Please design the tube between a robot's elbow and wrist. Datum: its axis and the elbow's end face, z = 0. The wrist's face is at z = 222.

Each face has a 62 H6 bore, 9 mm deep for you, in a 75 mm neck. Twelve M4 screws point inward, 3.8 mm behind each face, at 15°, 45° and so on; they need 7.5 mm of thread. Two 3 mm dowels stand 5 mm out of each face on a 34.3 mm radius: one at +Y, one 150° round, toward −X at the elbow and +X at the wrist.

A sensor shell bears on 78 mm lands at z = 2 to 9 and 213 to 218, with 3 mm pegs, 2.5 mm long, at z = 5.5 on ±Y. From z = 34 to 188 stay within a 37.9 mm radius. Two sensor leads enter at z = 72 on ±Y through 8 mm grommets. The harness needs a 40 mm way.

Bending reaches 115 N m in an emergency stop. 600 a year.

Behind its 47 mm mouths the hollow widens to 66 mm, so a sand core has to form it. At 600 a year it is sand cast in A356, and the spigots are turned afterwards.

Each end has a 62 mm spigot, 9 mm long, and a 78 mm land for the sensor shell. The spigot's bore is 47 mm, which leaves 7.5 mm of wall for the M4 threads and passes the harness. The dowel holes are 3.03 mm, so that the tube slips on.

Between the lands the outside narrows to 60 mm, clear of the sensor layers, with a wall of 4.5 mm. The weakest section lies at the two 8 mm lead holes. There 115 N m over a section modulus of about 9,400 mm³ gives 12 MPa, which is low even with the holes' stress peak. Two 3.1 mm holes, 2.7 mm deep, take the shell's pegs with 0.2 mm to spare at their ends. The one at +Y lies over the elbow's dowel hole, and leaves 0.5 mm of wall to it; at 3 mm deep only 0.2 mm would be left. Both are end-milled with a flat floor, because a drill's point is 0.9 mm long and would break through at either depth. Peg and dowel stay 0.7 mm apart.

CAD program (CadQuery, mm):

```python
"""Forearm. The elbow's end face, z = 0 in the brief, is z = 78 here."""

import math
import cadquery as cq

FOREARM = 357
RADIAL = 4
RADIAL_BACK, RADIAL_GRIP = 3.8, 7.5  # from the mouth's face, and length in the spigot
COUPLING_PLAY = 0.012
DOWEL_DEEP = 5  # in each of two pieces
DOWEL_PLAY = 0.03
LEAD_IN = 0.5
R, MOUTH = 39, 57
SPIGOT, SPIGOT_LONG, RADIAL_COUNT = 31, 9, 12
DOWEL, DOWEL_CIRCLE = 3, 34.3
TUBE_BORE = 4
FOREARM_LINE = ((39, 88), (37.5, 100), (33, 135), (30, 189), (33, 243), (37.5, 278), (39, 290))
FOREARM_WALL = 4.5
LINK_ROUNDING = 5
ELBOW_BRANCH = 78
CARRIER_PEG = 3
CARRIER_PEG_Z = 83.5
FOREARM_LEAD_HOLE = 150
Y = cq.Vector(0, 1, 0)
ACROSS = (90, 270)

low, high = ELBOW_BRANCH, FOREARM - MOUTH
bottom, top = low - SPIGOT_LONG, high + SPIGOT_LONG


def polar(r, angle):
    return r * math.cos(math.radians(angle)), r * math.sin(math.radians(angle))


def spaced(count, shift=0):
    return [(k + shift) * 360 / count for k in range(count)]


def rim_holes(d, deep, r, angles, z):
    """Drills round a cylinder, from radius r inward."""
    holes = cq.Workplane()
    for a in angles:
        plane = cq.Plane(origin=(*polar(r, a), z), xDir=(0, 0, 1), normal=(*polar(1, a), 0))
        holes = holes.add(cq.Workplane(plane).circle(d / 2).extrude(-deep))
    return holes


def dowel_holes(angles, z, deep):
    return (
        cq.Workplane("XY", origin=(0, 0, z))
        .pushPoints([polar(DOWEL_CIRCLE, a) for a in angles])
        .circle((DOWEL + DOWEL_PLAY) / 2)
        .extrude(deep)
    )


def opposite(p):
    """The same point at the other end of the link, whose inside is symmetric."""
    return cq.Vector(p.x, 0, low + high - p.z)


# The waisted outside, with a spigot at each end
spigot = SPIGOT - COUPLING_PLAY
outside = (
    cq.Workplane("XZ")
    .moveTo(0, bottom)
    .lineTo(spigot - LEAD_IN, bottom)
    .lineTo(spigot, bottom + LEAD_IN)
    .lineTo(spigot, low)
    .lineTo(R, low)
    .lineTo(*FOREARM_LINE[0])
    .spline(FOREARM_LINE[1:], includeCurrent=True)
    .lineTo(R, high)
    .lineTo(spigot, high)
    .lineTo(spigot, top - LEAD_IN)
    .lineTo(spigot - LEAD_IN, top)
    .lineTo(0, top)
    .close()
    .revolve(360, (0, 0), (0, 1))
)

# The inside, rounded where the smooth line meets the cones
bore = SPIGOT - RADIAL_GRIP
inner = [cq.Vector(r - FOREARM_WALL, 0, z) for r, z in FOREARM_LINE[1:-1]]
line = cq.Edge.makeSpline(inner)
cone_foot = cq.Vector(bore, 0, low + 3)
cone_normal = (inner[0] - cone_foot).normalized().cross(Y)

# The rounding's centre is equally far from the cone and from the smooth line
near, far = 0.0, 0.1
for _ in range(50):
    at = (near + far) / 2
    line_normal = line.tangentAt(at).normalized().cross(Y)
    centre = line.positionAt(at) + line_normal * LINK_ROUNDING
    if (centre - inner[0]).dot(cone_normal) < LINK_ROUNDING:
        near = at
    else:
        far = at

on_cone = centre - cone_normal * LINK_ROUNDING
middle = centre - (cone_normal + line_normal).normalized() * LINK_ROUNDING
line = line.trim(line.paramAt(at), line.paramAt(1 - at))
straight = cq.Wire.makePolygon(
    [
        opposite(on_cone),
        cq.Vector(bore, 0, high - 3),
        cq.Vector(bore, 0, top),
        cq.Vector(0, 0, top),
        cq.Vector(0, 0, bottom),
        cq.Vector(bore, 0, bottom),
        cone_foot,
        on_cone,
    ]
)
inside_profile = cq.Wire.assembleEdges(
    [
        line,
        cq.Edge.makeThreePointArc(line.endPoint(), opposite(middle), opposite(on_cone)),
        *straight.Edges(),
        cq.Edge.makeThreePointArc(on_cone, middle, line.startPoint()),
    ]
)
inside = cq.Workplane("XZ").newObject([inside_profile]).toPending().revolve(360, (0, 0), (0, 1))

part = outside.cut(inside)

for z in (low - RADIAL_BACK, high + RADIAL_BACK):
    part = part.cut(rim_holes(RADIAL, RADIAL_GRIP + 2, SPIGOT, spaced(RADIAL_COUNT, 0.5), z))

# The first dowel of each end lies on the side of +Y
second = 180 - 360 / RADIAL_COUNT
part = part.cut(dowel_holes((90, 90 + second), low, DOWEL_DEEP + 0.5))
part = part.cut(dowel_holes((90, 90 - second), high, -(DOWEL_DEEP + 0.5)))

# Each takes a grommet; the RTV silicone that closes it round the lead is left out
part = part.cut(rim_holes(2 * TUBE_BORE, 15, R, ACROSS, FOREARM_LEAD_HOLE))
part = part.cut(rim_holes(CARRIER_PEG + 0.1, 2.7, R, ACROSS, CARRIER_PEG_Z))  # end-milled flat: a drill's point would break into the dowel hole at +Y

result = part
```
